In a robot floor track, a plastic cable chain lies on its side and glides along the frame. It needs a floor to run on in each 3,000 mm frame section.

Datum: x from the section's left end, y from the track's middle.
- The chain is 64 mm wide. Its fixed run is centred at y = -235, its moving run at y = 65. The fixed run must not wander outward.
- Side guides for the moving run stand on this floor, out to y = 131.
- Below are cross members every 450 mm, the first at x = 150, with M5 threads at y = -150, -60, 12 and 118.
- It is slid in from the end after painting, through an opening from y = -276 to 276.
- The chain slides on it for years, and it must be earthed through its screws.
- Cables lie on it and hands reach in.
- 180 a year.

Paint would wear off under a gliding chain, so I use galvanised sheet and leave it bare. It is 1.5 mm thick, laser-cut and bent once.

The floor reaches from the fixed run's outer side to y = 131, where the side guides end. One wall, 30 mm high, is bent up with its inner face at y = -271. That is 4 mm from the chain, and the whole section still passes the opening at -276.

The length is 2,998 mm, which leaves a 2 mm seam between sections. Seven rows of four 6.5 mm holes match the cross members, with play for the M5 screws, which also make the earth contact.

The cut edges at both ends and along both sides are broken by 0.25 mm so that they don't nick cables or fingers. The model leaves the holes' edges sharp. Some holes stay open, so they must be deburred on top as well.

The model, in FreeCAD:

```python
"""Chain trough."""

import math
import FreeCAD as App
import Part
from FreeCAD import Vector

MODULE = 3000
FOOT_PITCH, FEET = 450, 7
STATIONS = [(k - (FEET - 1) / 2) * FOOT_PITCH for k in range(FEET)]
MODULE_STATIONS = [MODULE / 2 + x for x in STATIONS]
SHEET = 1.5
SEAM = 2
HAND_BREAK = 0.25
CHAIN_Y = 65
CHAIN_R = 150
CHAIN_W = 64
CHAIN_FIXED_Y = CHAIN_Y - 2 * CHAIN_R
TROUGH_H = 30
GUIDE_IN = CHAIN_W / 2 + 4
GUIDE_FOOT = 30
GUIDE_SCREW_Y = 53
CLEAT_SCREW_YS = (-150, -60)
TROUGH_SCREW_YS = [*CLEAT_SCREW_YS, CHAIN_Y - GUIDE_SCREW_Y, CHAIN_Y + GUIDE_SCREW_Y]
X = Vector(1, 0, 0)
Z = Vector(0, 0, 1)
TROUGH_FOLD = [*[(CHAIN_FIXED_Y - GUIDE_IN - SHEET / 2, z) for z in (TROUGH_H, SHEET / 2)], (CHAIN_Y + GUIDE_IN + GUIDE_FOOT, SHEET / 2)]


def boss(points, way, d, length):
    """A cylinder from each point along way."""
    return [Part.makeCylinder(d / 2, length, p, way) for p in points]


def drill(shape, points, way, d, depth):
    return shape.cut(boss(points, way, d, depth))


def folded(line, t, radius, x=0):
    """The section of sheet bent up square along a middle line (y, z), with that inside radius."""
    (y, top), (_, z), (end, _) = line
    outer_y, inner_y = y - t / 2, y + t / 2
    under, over = z - t / 2, z + t / 2
    cy, cz = inner_y + radius, over + radius  # centre of the bend

    def on_bend(r):
        return Vector(x, cy - r * math.sqrt(0.5), cz - r * math.sqrt(0.5))

    a = Vector(x, outer_y, top)
    b = Vector(x, outer_y, cz)
    c = Vector(x, cy, under)
    d = Vector(x, end, under)
    e = Vector(x, end, over)
    f = Vector(x, cy, over)
    g = Vector(x, inner_y, cz)
    h = Vector(x, inner_y, top)
    curves = [
        Part.LineSegment(a, b),
        Part.Arc(b, on_bend(radius + t), c),
        Part.LineSegment(c, d),
        Part.LineSegment(d, e),
        Part.LineSegment(e, f),
        Part.Arc(f, on_bend(radius), g),
        Part.LineSegment(g, h),
        Part.LineSegment(h, a),
    ]
    return Part.Face(Part.Wire([curve.toShape() for curve in curves]))


def break_rim(sheet, start, end):
    """Chamfers the cut rim of a sheet that is folded along x: its two ends and its two narrow sides."""
    rim = []
    for edge in sheet.Edges:
        p = edge.CenterOfMass
        at_end = abs(p.x - (start + end) / 2) > 1
        at_side = p.z > TROUGH_FOLD[0][1] - 0.01 or p.y > TROUGH_FOLD[-1][0] - 0.01
        if at_end or at_side:
            rim.append(edge)
    return sheet.makeChamfer(HAND_BREAK, rim)


def trough(start, end, stations):
    """Bare galvanised sheet: the chain glides on it, and its screws bond it to the frame."""
    part = folded(TROUGH_FOLD, SHEET, SHEET, start + SEAM / 2).extrude(X * (end - start - SEAM))
    part = break_rim(part, start, end)
    return drill(part, [Vector(x, y, 0) for x in stations for y in TROUGH_SCREW_YS], Z, 6.5, SHEET)


result = trough(0, MODULE, MODULE_STATIONS)
Part.show(result)
```
